Between a servo's output gear and its position sensor, something must pass on rotation with no lost motion, though the two axes may lie 0.1 mm apart. The gear offers a round pocket from below, 8.4 mm across and 1.0 mm deep. In it stand two opposed keys, 1.6 mm wide, with round noses 2.3 mm from the axis. The sensor's shaft, of acetal, is 4 mm across with two flats 2.2 mm apart, which lie at right angles to the line through the keys. Its tip is chamfered by 0.4 mm all round. The only load is the sensor's light drag. At assembly the gear is lowered blind over the shaft with this part already in its pocket. Grease is near, and 5,000 are made a year.

Zero play and a small offset together call for a plate that slides one way on the gear and the other way on the shaft. I make it a disc, 8.1 mm across and 1.0 mm thick.

Two notches, 1.52 mm wide, grip the 1.6 mm keys, and a slot of 2.12 mm grips the 2.2 mm flats. Each side is squeezed by 0.04 mm, so wear must first use that up before play appears. Lengthwise, keys and shaft both have 0.15 mm of float, more than the 0.1 mm offset.

Acetal suits this: it is springy, slides well on the steel keys and ignores grease. The shaft is acetal too, a pair that wears faster; the plate slides there by 0.2 mm at most, but play will show first in the slot. To slow that, the slot must get a smear of grease before the gear is lowered. It is moulded flat, with the gate on a small flat at the rim so that its stub can't touch the pocket wall.

The upper edge is chamfered by 0.15 mm to lead it over the keys. The slot's lower mouth has 0.2 mm, which finds the shaft when the gear comes down blind.

The model, in CadQuery:

```python
"""Coupler. Its chamfered edge leads it over the keys; the mouth of its slot finds the sensor's shaft and turns it into line from 20 deg off."""

import cadquery as cq

PRESS_LEAD = 0.15
COUPLER_D, COUPLER_T, GATE_FLAT, KEY_R, KEY_AT, POCKET_R = 8.4, 1.0, 0.4, 0.8, 3.1, 0.3  # two keys in the output gear
COUPLER_FLOAT, COUPLER_GRIP, SLOT_LEAD = 0.15, 0.04, 0.2  # a side: it shifts along keys and flats, and grips across them; mouth of its slot
POT_SHAFT = 4.0
POT_FLATS = 2.2


def coupler_outline(play=0.0, grip=0.0):
    """A disc with two notches, which the keys in the output gear fill."""
    notch_at = KEY_AT + 1 - play - grip
    notch_w = 2 * (KEY_R - grip)
    notches = (
        cq.Workplane("XY")
        .pushPoints([(0, notch_at), (0, -notch_at)])
        .slot2D(2 + notch_w, notch_w, 90)
        .extrude(COUPLER_T)
    )
    return (
        cq.Workplane("XY")
        .circle(COUPLER_D / 2 - play)
        .extrude(COUPLER_T)
        .cut(notches)
        .edges("|Z")
        .edges(">Y or <Y")
        .fillet(POCKET_R)
    )


def coupler_outside():
    beyond_flat = (
        cq.Workplane("XY")
        .box(COUPLER_D, 2 * COUPLER_D, COUPLER_T, centered=(False, True, False))
        .translate((COUPLER_D / 2 - GATE_FLAT, 0, 0))
    )
    return (
        coupler_outline(COUPLER_FLOAT, COUPLER_GRIP)
        .cut(beyond_flat)
        .faces(">Z")
        .edges()
        .chamfer(PRESS_LEAD)
    )


slot = (
    cq.Workplane("XY")
    .circle(POT_SHAFT / 2 + COUPLER_FLOAT)
    .extrude(COUPLER_T)
    .intersect(
        cq.Workplane("XY")
        .rect(POT_SHAFT + 1, POT_FLATS - 2 * COUPLER_GRIP)
        .extrude(COUPLER_T)
    )
)

coupler = (
    coupler_outside()
    .cut(slot)
    .faces("<Z")
    .edges(cq.selectors.BoxSelector((-3, -1.5, -1), (3, 1.5, 1), boundingbox=True))
    .chamfer(SLOT_LEAD)
)

result = coupler
```
